The rotor shaft of a small 12 V motor also drives the first gear of an actuator. Zero is the gear side of the front bearing; plus is toward the motor.

1. Front bearing: 10 mm bore, from 0 to 8 mm. Rear bearing: 8 mm bore, from 113.9 to 120.9 mm. Both are pressed on.
2. Armature and commutator: 9.5 mm bore, pressed on between the bearings. The laminated core lies from 38.9 to 98.9 mm.
3. Gear to drive: 60 teeth, module 1, 20 degrees, profile shift -0.4, on an axis 36 mm away. It is 6 mm wide, from -18 to -12 mm, and moves up to 1 mm toward the bearing when a clutch slips. The ratio is 5:1.
4. Room: from -21 to 122 mm.
5. Torque 0.27 N m at 25% duty, 0.36 N m when the clutch slips. Speed up to 4,000 rpm.
6. Greased gears. Build rate: 5,000 a year.

A 5:1 ratio on 60 teeth asks for 12, too small a pinion to bore and press on a 10 mm shaft. The teeth are therefore cut on the shaft itself. It is turned from 16MnCr5, hobbed, case-hardened and ground.

Twelve teeth would be undercut, so they have a profile shift of +0.4, which also suits the gear's -0.4 at 36 mm. The teeth run from -19.1 mm to the front bearing and form its shoulder. Their roots are 10.3 mm across, just over the 10.01 mm bearing seat, so the hob can run out above it.

From there the shaft only steps down: 10.01 mm, 9.53 mm for the armature, 8.01 mm for the rear bearing. Everything is pressed on from the rear end.

Bending is slight. At 0.36 N m the teeth push with 64 N, 15 mm from the bearing's face, which gives about 10 MPa in a 10 mm section.

The part in FreeCAD (millimetres):

```python
"""Motor shaft. z runs toward the motor; the brief's zero, the gear side of the front bearing, is at z = 90.1."""

import math
import FreeCAD as App
import Part
from FreeCAD import Vector

MOTOR_PINION = (1, 12, 0.4)
BACKLASH = 0.06
GASKET_T = 0.8  # a gasket at each end of the gearbox's middle housing
COVER_L = 40
MIDDLE_L = 41
FRONT_L = 15.5
X_MIDDLE = COVER_L + GASKET_T
X_FRONT = X_MIDDLE + MIDDLE_L + GASKET_T
X_FACE = X_FRONT + FRONT_L


def polar(r, angle):
    return Vector(round(r * math.cos(math.radians(angle)), 3), round(r * math.sin(math.radians(angle)), 3), 0)


MOTOR_SEAT = 7.5
X_CAP = 206.5
CAP_SEAT = 5.7
FRONT_BEARING, REAR_BEARING = (10, 15.1, 26, 8), (8, 12.5, 22, 7)  # 6000 and 608: bore, inner ring, outside, width
SEAT_OVER = 0.01  # the top of k6, for the bearings' seats on the shaft
WAVE_H = 1.2
X_MOTOR_PINION, X_FRONT_BEARING = 71, X_FRONT + MOTOR_SEAT
X_REAR_BEARING = X_CAP + CAP_SEAT - WAVE_H - REAR_BEARING[3]
ARMATURE_BORE = 9.5


def half_section(*points):
    """A turned outline through (diameter, z) points."""
    corners = [Vector(d / 2, 0, z) for d, z in points]
    return Part.Face(Part.makePolygon(corners + corners[:1]))


def tip_d(gear):
    return gear[0] * (gear[1] + 2 + 2 * gear[2])


def teeth(gear, backlash=BACKLASH):
    """Involute spur teeth of 20 degrees, the first one on +x."""
    module, count, shift = gear
    pressure, pitch = math.radians(20), 360 / count
    base, tip = module * count / 2 * math.cos(pressure), tip_d(gear) / 2
    root = tip - 2.25 * module
    involute = lambda a: math.tan(a) - a
    on_pitch = (math.pi / 2 + 2 * shift * math.tan(pressure) - backlash / module) / count
    half = lambda r: math.degrees(on_pitch + involute(pressure) - involute(math.acos(min(base / r, 1))))
    foot = max(base, root)
    radii = [foot + (tip - foot) * f for f in (0, 0.45, 1)]
    edges = []
    for a in (k * pitch for k in range(count)):
        rising, falling = ([polar(r, a + side * half(r)) for r in radii] for side in (-1, 1))
        corners = [polar(root, a + half(foot)), polar(root, a + pitch - half(foot))]
        if root < foot:
            edges.append(Part.makeLine(polar(root, a - half(foot)), rising[0]))
        edges += [Part.Arc(*rising).toShape(), Part.makeLine(rising[-1], falling[-1]), Part.Arc(*falling[::-1]).toShape()]
        if root < foot:
            edges.append(Part.makeLine(falling[0], corners[0]))
        edges.append(Part.makeLine(*corners))
    return Part.Face(Part.Wire(edges))


X_MOTOR_SHAFT_END = X_REAR_BEARING + REAR_BEARING[3]


def motor_shaft_profile():
    """(diameter, z) from the rear end up to the pinion."""
    end, core, seat = REAR_BEARING[0] + SEAT_OVER, ARMATURE_BORE + 0.03, FRONT_BEARING[0] + SEAT_OVER
    return [(end - 0.8, X_MOTOR_SHAFT_END), (end, X_MOTOR_SHAFT_END - 0.4), (end, X_REAR_BEARING), (core - 0.6, X_REAR_BEARING), (core, X_REAR_BEARING - 0.5), (core, X_FACE), (seat, X_FACE - 0.5), (seat, X_FRONT_BEARING)]


profile = half_section((0, X_MOTOR_SHAFT_END), *motor_shaft_profile(), (0, X_FRONT_BEARING))
shaft = profile.revolve(Vector(0, 0, 0), Vector(0, 0, 1), 360)
pinion = teeth(MOTOR_PINION).extrude(Vector(0, 0, X_FRONT_BEARING - X_MOTOR_PINION))
pinion.translate(Vector(0, 0, X_MOTOR_PINION))

result = shaft.fuse(pinion).removeSplitter()
Part.show(result)
```
